The foot joins a robot arm's first joint to whatever the arm stands on, a cabinet or a fixed stand.

Datum: the mounting face and the arm's axis.
- Mounting: four M8 cap screws with 16 mm washers, on a 132 mm circle at 45°, tightened from above. Two 8 mm dowels stand 8 mm up on a 124 mm circle, at 90° and 270°; their spacing varies a little from stand to stand.
- Joint: its flange has a 103.95 mm pilot that enters from above, with ten radial M4 threads 89.5 mm up, the first at 18°. The flange's collar comes to rest at 95.5 mm.
- A rubber band, 116 mm outside and 12 mm high, covers those screws, from 83.5 to 95.5 mm.
- The arm's lead and plug rise through the middle.
- Load: 150 Nm of tilting moment.
- Wipe-clean outside, indoor use; 300 a year.

Both interfaces are round and must be concentric, so the foot is turned from 6061 aluminium and then milled. At 300 a year that avoids a casting pattern.

It is a ring with a 104 mm bore right through, which takes the joint's pilot and leaves ample room for the lead. The outside tapers from 151 mm at the base to the band's 116 mm. The neck above is 112 mm across, so the band covers it and the ten countersunk screws. In that 4 mm wall 150 Nm makes only about 4 MPa before the screw holes are counted, so strength is no worry.

The M8 heads need vertical access through the cone. Four pockets with 9.5 mm corner radii give each washer 1.5 mm of room, and leave at least 4.5 mm of wall to the bore. Under each head are 24 mm of metal.

One dowel enters a round 8.03 mm hole. The other enters a slot 10 mm long that points at the first, so it fixes the angle and forgives the spacing.

The model, in CadQuery:

```python
"""Foot."""

from math import sqrt
import cadquery as cq

SHOULDER_HEIGHT = 162.5
LARGE_R, LARGE_END, LARGE_RING = 58, -64, 3
NECK, NECK_R, PILOT_R = 12, 56, 52
SCREW, SEAM_SCREWS = 4, 10
LEAD_IN = 0.5
FOOT_R, FOOT_RIM, FOOT_CONE, FOOT_SEAT, FOOT_POCKET_R = 75.5, 18, 72, 24, 9.5
FOOT_LEDGE = 74, 73  # the step that runs round the cone, level with the bolts' seats
FOOT_BOLT_R, FOOT_DOWEL_R = 66, 62  # four M8 on a 132 circle
FOOT_BOLT_HOLE = 8.5
FOOT_DOWEL_FIT, FOOT_SLOT, FOOT_SLOT_DEPTH = 8.03, 10, 9  # one dowel sits in a round hole, the other in a slot that points at it
FOOT_DOWEL_DEPTH = 11
FOOT_HEIGHT = SHOULDER_HEIGHT + LARGE_END - LARGE_RING - NECK
TRIM_GROOVE, FOOT_GROOVE_Z = (0.5, 1.2), 78.5  # depth and width
CLEARANCE = {4: 4.5}


def around(count, start=0):
    return [start + 360 * k / count for k in range(count)]


def turned(points):
    """Revolves (radius, z) points about z."""
    return cq.Workplane("XZ").polyline(points).close().revolve(360, (0, 0), (0, 1))


def neck_hole():
    """A countersunk clearance hole through the neck, on the +x side."""
    z = FOOT_HEIGHT + NECK / 2
    r = CLEARANCE[SCREW] / 2
    sink = (2.24 * SCREW + 2 * 0.2) / 2  # the head lies 0.2 under the face
    return (
        cq.Workplane("XZ", origin=(0, 0, z))
        .polyline([
            (NECK_R + 0.5, 0),
            (NECK_R + 0.5, sink),
            (NECK_R, sink),
            (NECK_R - (sink - r), r),
            (PILOT_R - 0.5, r),
            (PILOT_R - 0.5, 0),
        ])
        .close()
        .revolve(360, (0, 0), (1, 0))
    )


top = FOOT_HEIGHT + NECK
body = turned([
    (PILOT_R, 0),
    (FOOT_R - LEAD_IN, 0),
    (FOOT_R, LEAD_IN),
    (FOOT_R, FOOT_RIM),
    *[(r, FOOT_SEAT) for r in FOOT_LEDGE],
    (LARGE_R, FOOT_CONE),
    (LARGE_R, FOOT_HEIGHT),
    (NECK_R, FOOT_HEIGHT),
    (NECK_R, top),
    (PILOT_R + LEAD_IN, top),
    (PILOT_R, top - LEAD_IN),
])

# The fine line beside the band
depth, width = TRIM_GROOVE
groove = (
    cq.Workplane("XY", origin=(0, 0, FOOT_GROOVE_Z))
    .circle(LARGE_R + depth)
    .circle(LARGE_R - depth)
    .extrude(width)
)
body = body.cut(groove)

# Pockets over the bolts
wall = FOOT_BOLT_R / sqrt(2) - FOOT_POCKET_R
pocket = (
    cq.Workplane("XY", origin=(wall, wall, FOOT_SEAT))
    .box(100 - wall, 100 - wall, FOOT_HEIGHT + 1 - FOOT_SEAT, centered=False)
    .edges("|Z")
    .fillet(FOOT_POCKET_R)
)
for a in around(4):
    body = body.cut(pocket.rotate((0, 0, 0), (0, 0, 1), a))

# Bolt holes
bolts = (
    cq.Workplane("XY")
    .polarArray(FOOT_BOLT_R, 45, 360, 4)
    .circle(FOOT_BOLT_HOLE / 2)
    .extrude(FOOT_SEAT + 0.5)
)
body = body.cut(bolts)

# Dowel hole and slot
dowel = turned([
    (0, 0),
    (FOOT_DOWEL_FIT / 2, 0),
    (FOOT_DOWEL_FIT / 2, FOOT_DOWEL_DEPTH),
    (0, FOOT_DOWEL_DEPTH + 0.3 * FOOT_DOWEL_FIT),
]).translate((0, FOOT_DOWEL_R, 0))
slot = (
    cq.Workplane("XY")
    .center(0, -FOOT_DOWEL_R)
    .slot2D(FOOT_SLOT, FOOT_DOWEL_FIT, 90)
    .extrude(FOOT_SLOT_DEPTH)
)
body = body.cut(dowel).cut(slot)

# Seam screws round the neck
screw_hole = neck_hole()
for a in around(SEAM_SCREWS, 180 / SEAM_SCREWS):
    body = body.cut(screw_hole.rotate((0, 0, 0), (0, 0, 1), a))

result = body
```
